Please design the small pulley for a plastic granulator's belt drive. It sits on the motor's shaft and turns a 335 mm flywheel pulley through three SPA belts, 361 mm between centres. Its datum diameter is 90 mm.

Take the shaft's shoulder as datum. The shaft is 28 mm in diameter and 60 mm long. Belt centres lie at 18, 33 and 48 mm. A 1210 taper bush grips the shaft: 47.6 mm at its large end, 25.4 mm long, 4° taper per side, with 3/8 BSW screws on a 44.4 mm circle. A fitter reaches it only from the shaft's free end. The cabinet's cover begins at 114 mm.

The motor runs at 1,440 rpm and gives 26.5 N m, or 61 N m at its peak. The belts wrap 140° of the pulley. Expect some plastic dust. We build 300 machines a year, one pulley in each, and have a jobbing foundry nearby.

At 1,440 rpm any runout would tug at the belts 24 times a second, so the grooves must run true to the bore. I cast the pulley solid in grey iron, with extra length to grip, and turn grooves and cone in one chucking. The rim runs at only about 7 m/s, which is easy for iron.

The rim is 95.5 mm across and 50 mm wide. Its grooves are 15 mm apart with 34° between the flanks, because a belt bent round so small a pulley narrows its wedge.

The bush needs only half the width. I put its large end at the outer face, where the fitter can reach the screws. The other 24.6 mm is opened to a 56 mm recess. That is wider than the 53.9 mm across the screws' half holes, so they run out into it, and it leaves 6 mm of iron under the groove floors. The hub has two threaded half holes for clamping and one plain one for jacking the bush out. The key stays between bush and shaft.

The model, in OpenSCAD:

```openscad
// Motor pulley. z = 0 is its inner face, 8 mm out from the shaft's shoulder,
// and z runs toward the shaft's free end.

$fn = 192;

eps = 0.01;
IN = 25.4;

EDGE = 0.5;
SMALL_D = 90;
PULLEY_W = 50;
// SPA, ISO 4183
BELTS = 3;
GROOVE_PITCH = 15;
GROOVE_W = 11;
GROOVE_OVER = 2.75;
GROOVE_DEEP = 13.75;
SMALL_GROOVE = 34;
SMALL_BUSH = [47.6, 25.4, 44.4];
SMALL_GRUB = [3 * IN / 8, IN / 16, 5 * IN / 8];
BUSH_TAPER = 4;
BUSH_JACK = 90;
SMALL_RECESS_D = 56;
GROOVES_Z = [for (z = spaced(GROOVE_PITCH, BELTS)) PULLEY_W / 2 + z];

// A row about its middle.
function spaced(pitch, count) = [for (k = [0 : count - 1]) (k - (count - 1) / 2) * pitch];

// Diameter of the bush's cone so far from its large end.
function narrowed(bush, deep) = bush[0] - 2 * deep * tan(BUSH_TAPER);

// The cone that a twist drill leaves under a hole.
module drill_point(d) {
    mirror([0, 0, 1])
        cylinder(r1 = d / 2, r2 = 0, h = d / 2 / tan(59));
}

// An SPA section on a pulley of that datum diameter.
module wedge(datum_d, angle, deep) {
    top = GROOVE_OVER + eps;
    bottom = GROOVE_OVER - deep;
    top_w = GROOVE_W / 2 + top * tan(angle / 2);
    bottom_w = GROOVE_W / 2 + bottom * tan(angle / 2);
    polygon([
        [datum_d / 2 + top, top_w],
        [datum_d / 2 + bottom, bottom_w],
        [datum_d / 2 + bottom, -bottom_w],
        [datum_d / 2 + top, -top_w]
    ]);
}

module grooves(datum_d, angle) {
    for (z = GROOVES_Z)
        translate([0, z])
            wedge(datum_d, angle, GROOVE_DEEP);
}

// Half section of the rim and hub, with chamfered edges and the recess.
module blank() {
    r = SMALL_D / 2 + GROOVE_OVER;
    recess_r = SMALL_RECESS_D / 2;
    recess_deep = PULLEY_W - SMALL_BUSH[1];
    polygon([
        [recess_r + EDGE, 0],
        [r - EDGE, 0],
        [r, EDGE],
        [r, PULLEY_W - EDGE],
        [r - EDGE, PULLEY_W],
        [0, PULLEY_W],
        [0, recess_deep],
        [recess_r, recess_deep],
        [recess_r, EDGE]
    ]);
}

// On the joint of bush and hub. The screws run in the hub's threads and push on
// the floors in the bush; in the jacking hole it is the other way round.
module half_holes(bush, grub, screws_deep, jack_deep) {
    for (hole = [[0, screws_deep], [180, screws_deep], [BUSH_JACK, jack_deep]])
        rotate(hole[0])
            translate([bush[2] / 2, 0, -hole[1]])
                cylinder(d = grub[0], h = hole[1] + eps);
}

module bore_for(bush, grub) {
    translate([0, 0, PULLEY_W]) {
        translate([0, 0, -PULLEY_W])
            cylinder(d1 = narrowed(bush, PULLEY_W), d2 = narrowed(bush, -eps), h = PULLEY_W + eps);
        half_holes(bush, grub, PULLEY_W, grub[2]);
        rotate(BUSH_JACK)
            translate([bush[2] / 2, 0, -grub[2]])
                drill_point(grub[0]);
    }
}

module pulley() {
    difference() {
        rotate_extrude()
            difference() {
                blank();
                grooves(SMALL_D, SMALL_GROOVE);
            }
        bore_for(SMALL_BUSH, SMALL_GRUB);
    }
}

pulley();
```
